Two of these plates, one above and one below a central block, hold both blades of a drone's propeller.

- Block: 64 mm long, 54 wide, 20 high. Clamped by M6 bolts at x = ±25, and located by 5 mm dowels at (14, 12) and (–14, –12).
- Blades: each turns on a 10 mm shoulder bolt at x = ±58, by up to 95° each way. A 1 mm ring under the bolt's head keeps its 30 mm shoulder off the lock nut, so the shoulder ends 1 mm short of the lower plate's underside. The blades' roots are 48 mm wide.
- Each blade pulls outward with an estimated 10.3 kN at full speed, shared by the two plates.
- Both pivots must lie equally far from the centre, for balance, and the dowels mustn't bind.
- The lower plate's underside lands on hard stops when the propeller rocks 5°.
- Weather and spray.
- 8,000 a year.

Each plate carries 5.15 kN from one pivot to the other, so the shape is a straight link with round ends: 40 mm wide, 156 long and 5 thick. Beside a pivot hole that leaves 29.9 × 5 mm, or 34 MPa. The bolt presses hardest on the lower plate's hole, where its shoulder reaches only 4 mm deep: 5,150 / (10 × 4) = 129 MPa. 7075-T6 yields at several times that, which leaves room for a load that returns with every flight.

The outline is laser-cut from sheet. Laser holes are too rough and loose for the pivots, so these are cut undersize and then drilled to 10.1 mm in one jig with the dowel hole. That keeps the two radii equal.

Only one dowel fits a round hole. The other sits in a short slot pointing at the first, so it stops the plate turning without fighting over the distance between them. The faces are left flat, so any plate can go below and meet the stops. Bare 7075 corrodes easily in weather and spray, so the plates are anodised once all their holes are cut.

The part in build123d (millimetres):

```python
"""Clamp plate."""

import math
from collections import namedtuple
from build123d import *

CLEAR = {3: 3.4, 4: 4.5, 5: 5.5, 6: 6.6, 8: 9}
BLOCK_BOLT = 25
HUB_DOWELS = [(14, 12), (-14, -12)]
HUB_DOWEL_D = 5
PLATE_T = 5
PLATE_W = 40
BLADE_PIVOT = 58
BLADE_BOLT = 10
ADD = Mode.ADD
CUT = Mode.SUBTRACT
ASIDE = Mode.PRIVATE
UP = (0, 0, 1)
DOWN = (0, 0, -1)
SIDES = (1, -1)
Bore = namedtuple("Bore", "at along d depth tap reamed sink blind", defaults=(0, False, 0, False))


def tan(degrees):
    return math.tan(math.radians(degrees))


def spot(u, v, w, axis):
    """A point of a profile that lies across the axis at w: (x, y) across z, (x, z) across y, (y, z) across x."""
    return Vector({"z": (u, v, w), "y": (u, w, v), "x": (w, u, v)}[axis])


def legs(points):
    """Each corner of a closed profile: its place, its radius, and the directions to its neighbours."""
    flat = [Vector(p[0], p[1]) for p in points]
    return [(b, p[2] if len(p) > 2 else 0, (a - b).normalized(), (c - b).normalized()) for p, a, b, c in zip(points, flat[-1:] + flat, flat, flat[1:] + flat)]


def corner_runs(points, w, axis):
    """Each corner as one point, or as the start, middle and end of its arc."""
    runs = []
    for b, r, back, on in legs(points):
        half = math.radians(back.get_angle(on)) / 2
        arc = [b + back * (r / math.tan(half)), b + (back + on).normalized() * (r / math.sin(half) - r), b + on * (r / math.tan(half))] if r else [b]
        runs.append([spot(p.X, p.Y, w, axis) for p in arc])
    return runs


def outline(points, w=0, axis="z"):
    """The sketch of a closed profile of corners (u, v) or (u, v, radius)."""
    runs, edges = corner_runs(points, w, axis), []
    for run, following in zip(runs, runs[1:] + runs):
        edges += [Edge.make_three_point_arc(*run)] if len(run) == 3 else []
        edges += [Edge.make_line(run[-1], following[0])] if (run[-1] - following[0]).length > 1e-6 else []
    return Face(Wire(edges))


def spun(points, at=(0, 0, 0), along=UP, mode=ADD):
    """Revolves a profile (radius, height) about an axis."""
    return revolve(Plane(at, z_dir=along) * outline(points, axis="y"), Axis(at, along), mode=mode)


def reamed(d, at, along, depth, lead_in=0, blind=False):
    return Bore(at, along, d, depth, reamed=True, sink=lead_in and d + 2 * lead_in, blind=blind)


def drill(bores):
    """Cuts drilled, tapped, reamed and countersunk holes."""
    tools = []
    for b in bores:
        r = b.d / 2
        wall = [(b.tap[0] / 2, 0), (b.tap[0] / 2, b.tap[1]), (r, b.tap[1])] if b.tap else [(b.sink / 2, 0), (r, b.sink / 2 - r)] if b.sink else [(r, 0)]
        tools.append(spun([(0, 0), *wall, (r, b.depth), (0, b.depth + r * tan(31))], b.at, b.along, ASIDE))
    add(tools, mode=CUT)


PLATE_BORES = [*(Bore((s * BLADE_PIVOT, 0, PLATE_T), DOWN, BLADE_BOLT + 0.1, PLATE_T + 1) for s in SIDES),          # in one jig, for the rotor's balance
               reamed(HUB_DOWEL_D + 0.03, (*HUB_DOWELS[0], PLATE_T), DOWN, PLATE_T + 1)]
PLATE_SLOT_W, PLATE_SLOT_RUN, PLATE_SLOT_WAY = HUB_DOWEL_D + 0.08, 2, Vector(HUB_DOWELS[0]).normalized()         # the second dowel only clocks the plate


def clamp_plate_blank():
    with BuildPart() as p:
        with BuildSketch():
            SlotCenterToCenter(2 * BLADE_PIVOT, PLATE_W)
            with Locations((BLOCK_BOLT, 0), (-BLOCK_BOLT, 0)):
                Circle(CLEAR[6] / 2, mode=CUT)
            with Locations((BLADE_PIVOT, 0), (-BLADE_PIVOT, 0)):
                Circle(BLADE_BOLT / 2 - 0.25, mode=CUT)
        extrude(amount=PLATE_T)
    return p.part


with BuildPart() as p:
    add(clamp_plate_blank())
    drill(PLATE_BORES)
    with BuildSketch(Plane((*HUB_DOWELS[1], 0), x_dir=PLATE_SLOT_WAY, z_dir=UP)):
        SlotCenterToCenter(PLATE_SLOT_RUN, PLATE_SLOT_W)
    extrude(amount=PLATE_T, mode=CUT)

result = p.part
```
